When a contactor's magnet pulls in, one sliding part takes three contact bridges 5 mm toward the panel, and a spring of 4.2 to 6.2 N returns it. In mm from the panel (z) and the centre lines (x, y), the 17 x 44 armature has its front at z = 43.6 and a 3 x 24 cross pin, grooved and 3.2 across in its middle third, at z = 41.1; the return spring, 24 outside and 22 inside, bears at z = 38.6; the bridges, 1.2 thick with 5 wide necks and 7 wide arms, rest at x = 0 and ±14, z = 51.6, and need 1.5 of overtravel against springs 5 long that reach 3.9 N. The housing has a 39.7 x 6.5 guide, a stop at z = 59.5, end walls at y = ±24, posts and ducts beside the guide from x = ±18.1, and phase barriers, 1.7 thick, at x = ±7 from z = 45.1; a push-piece hooks on at z = 53, x = ±4.4, side blocks need a drive through the housing's side notches, which are 5 wide and end at z = 47, arcs burn at the bridges, and 300,000 are made yearly.

Arcs burn between the bridges and the magnet, so the carrier is also a shield. A screen of 35.6 x 47.2 mm over the armature is the floor of the arc chambers. Two fins rise from it beside the phase barriers. They overlap them by about 6 mm when open and still by about 1 mm after the 5 mm stroke, so the poles stay parted.

A 6 mm thick bar carries three towers. Each window is 5.4 mm wide at the bridge's neck and 7.4 mm wide above it. The bridge goes in at the wide end and drops into place, and its arms then keep it from sliding out. The middle tower has ledges for the push-piece.

Two eyes take the armature's pin and also seat the return spring. The pin's grooved middle, 3.2 mm across, must pass one eye to reach the armature. A 3.1 mm hole would be 0.1 mm too tight there, and the pin could score or crack the eye, so the hole by which it enters, on the right (x > 0), is 3.3 mm wide. The left eye takes only the pin's plain end, and its hole is 3.1 mm. Sockets in the bar's ends take the drive pins of side blocks.

I chose injection-moulded PBT-GF30 V0. It takes up little moisture, so the play in the guide lasts. Pockets leave 1.5 mm webs and avoid thick sections.

The model, in build123d:

```python
"""Carrier."""

from build123d import *

WALL = 1.5
THIN = 1.2
DRAFT = 0.5
PLAY = 0.25
FIT = 0.1
SLACK = 0.2  # under a catch, so that it closes within the tolerances
RIDGE = 0.2  # what the draft adds where two slides meet
WIDTH = 45
BODY_Z = 61
NOTCH_Z = 47
STACK = 17
CORE_L = 44
YOKE = 5
CORE_Z, CORE_H, ARMATURE_H = 6.9, 15, 16.7
GAP = 3.5
WIPE = 1.5
STROKE = GAP + WIPE
ARMATURE_Z = CORE_Z + CORE_H + STROKE + ARMATURE_H
PIN_D = 3
PIN_SWELL = 3.2  # across the grooves in the armature pin's middle third
PIN_Z = YOKE / 2
ARMATURE_PIN_L = 24
SPRING_Z = 26.8
POLES = (-14, 0, 14)
MAIN_Z = 46.5
BARRIER_X = POLES[2] / 2
MAIN_T = 1.2
MAIN_ARM = 7
MAIN_NECK = 5
MAIN_TIP_H = 0.8
BRIDGE_Z = MAIN_Z + 2 * MAIN_TIP_H + GAP
ROOF_Z = BODY_Z - WALL
BAR = 6
CARRIER_X = 19.6
CATCH_Z = 53
TRAY_Z, TOWER_X = ARMATURE_Z + THIN, MAIN_ARM / 2 + 1.4
SKIRT_Z = ARMATURE_Z - YOKE
TRAY = (STACK + 0.4, CORE_L + 2 * PLAY, (SKIRT_Z, ARMATURE_Z))
TRAY_X, TRAY_Y, SCREEN_X, EYE_X, EYE_W = 10, CORE_L / 2 + 1.4, 17.8, ARMATURE_PIN_L / 2 + 0.4, 8
FIN_X, FIN_Z = (4.7, 5.8), CATCH_Z - 1.8
SOCKET = ((CARRIER_X - 2, CARRIER_X), 3, (NOTCH_Z - THIN, NOTCH_Z))
RETURN_SPRING = (1, 24, 2, 22, SKIRT_Z - SPRING_Z)
MAIN_SPRING = (0.4, 4.6, 4, 8, 5)
FRONT = (0, 0, 1)
BACK = (0, 0, -1)
UP = (0, 1, 0)
RIGHT = (1, 0, 0)
LEFT = (-1, 0, 0)
SIDES, ENDS, CORNERS = [Plane.YZ], [Plane.XZ], [Plane.YZ, Plane.XZ]
CUT = Mode.SUBTRACT


def span(size, middle=0):
    return size if isinstance(size, tuple) else (middle - size / 2, middle + size / 2)


def feature(sketch, plane, depth, draft=0, mirrors=(), mode=Mode.ADD):
    """Extrudes a sketch from a plane, drafts its walls, and mirrors it."""
    solids = extrude(sketch, depth, dir=FRONT, mode=Mode.PRIVATE).solids()
    if draft:
        solids = [solid.draft(solid.faces().sort_by(Axis.Z)[1:-1], Plane.XY, draft) for solid in solids]
    solids = [plane * solid for solid in solids]
    for about in mirrors:
        solids += [solid.mirror(about) for solid in solids]
    add(solids, mode=mode)


def pad(x, y, z, way=None, mirrors=(), r=0, draft=DRAFT, mode=Mode.ADD):
    """A rectangular boss that narrows along `way`, or has no draft without one."""
    low, high = (Vector(corner) for corner in zip(span(x), span(y), span(z)))
    size, along = high - low, Vector(way or FRONT)
    depth = abs(size.dot(along))
    plane = Plane((low + high - along * depth) / 2, z_dir=along)
    with BuildSketch(mode=Mode.PRIVATE) as outline:
        Rectangle(abs(size.dot(plane.x_dir)), abs(size.dot(plane.y_dir)))
        if r:
            fillet(outline.vertices(), r)
    feature(outline.sketch, plane, depth, draft if way else 0, mirrors, mode)


def pocket(*sizes, **words):
    pad(*sizes, **words, mode=CUT)


def rib(axis, reach, points, mirrors=(), mode=Mode.ADD):
    """A section of (y, z), (x, z) or (x, y) points, run along the axis X, Y or Z."""
    start, stop = span(reach)
    plane = {"X": Plane.YZ.offset(start), "Y": Plane.XZ.offset(-stop), "Z": Plane.XY.offset(start)}[axis]
    with BuildSketch(mode=Mode.PRIVATE) as section:
        Polygon(*points, align=None)
    feature(section.sketch, plane, stop - start, 0, mirrors, mode)


def backward(z):
    """A sketch plane that extrudes toward the panel; its x runs to the left."""
    return Plane((0, 0, z), x_dir=LEFT, z_dir=BACK)


def bridge_window(x, seat, way, thickness, neck, arm, spring):
    """A window for one bridge and its spring: the bridge goes in at the wide end and drops with its neck into the narrow one."""
    step, end = seat + way * (thickness + WIPE + 0.4), seat + way * (thickness + spring[4])
    half = [(neck / 2 + 0.2, seat), (neck / 2 + 0.2, step), (arm / 2 + 0.2, step), (arm / 2 + 0.2, end)]
    rib("Y", BAR, [(x + u, z) for u, z in half] + [(x - u, z) for u, z in reversed(half)], mode=CUT)
    with Locations((x, 0, end)):
        Cylinder(spring[1] / 2 - spring[0] - 0.2, 1)


with BuildPart() as carrier:
    # tray for the armature; its two eyes take the pin, and seat and centre the return spring
    pad(2 * TRAY_X, 2 * TRAY_Y, (SKIRT_Z, TRAY_Z - 0.5), BACK, r=1)
    pad(2 * EYE_X, EYE_W, (SKIRT_Z, TRAY_Z - 0.5), BACK)
    with BuildSketch(mode=Mode.PRIVATE) as spigot:
        Circle(RETURN_SPRING[1] / 2 - RETURN_SPRING[0] - PLAY)
        Rectangle(WIDTH, EYE_W - 2 * FIT, mode=Mode.INTERSECT)
    feature(spigot.sketch, backward(SKIRT_Z), 1.8, 10)
    pocket(*TRAY[:2], (0, SKIRT_Z))
    with Locations(Plane((0, 0, ARMATURE_Z - PIN_Z), z_dir=RIGHT)):
        Cylinder((PIN_D + FIT) / 2, WIDTH, mode=CUT)
        # the pin enters from the right, so its grooved middle must pass that eye
        Cylinder((PIN_SWELL + FIT) / 2, WIDTH, align=(Align.CENTER, Align.CENTER, Align.MIN), mode=CUT)
    # the screen is the floor of the three arc chambers; its fins lap the phase barriers through all the stroke
    pad(2 * SCREEN_X, (0, TRAY_Y + 0.2), (ARMATURE_Z - RIDGE, TRAY_Z), UP, ENDS)
    pocket(*TRAY, FRONT)
    pad((FIN_X[0] - RIDGE, FIN_X[1]), (0, TRAY_Y + 0.2), (TRAY_Z - 0.5, FIN_Z), UP, CORNERS)
    # a tower for each pole; the push-piece hooks under the middle one
    pad(2 * CARRIER_X, BAR, (ARMATURE_Z, ROOF_Z))
    groove, root, catch, tower = TOWER_X - 0.7, FIN_Z, CATCH_Z + SLACK, POLES[2] - TOWER_X
    rib("Y", BAR, [(groove, root), (tower, root), (tower, ROOF_Z), (TOWER_X, ROOF_Z), (TOWER_X, catch), (groove, catch)], SIDES, CUT)
    for x in POLES:
        bridge_window(x, BRIDGE_Z, 1, MAIN_T, MAIN_NECK, MAIN_ARM, MAIN_SPRING)
    for x in ((0.6, FIN_X[0] - 0.3), (BARRIER_X + 0.6, SOCKET[0][0] - THIN)):
        pocket(x, (WALL / 2, BAR / 2), (TRAY_Z + 0.5, root - THIN), None, CORNERS)
    pocket(*SOCKET, None, SIDES)  # for the drive pin of a side block

result = carrier.part
```
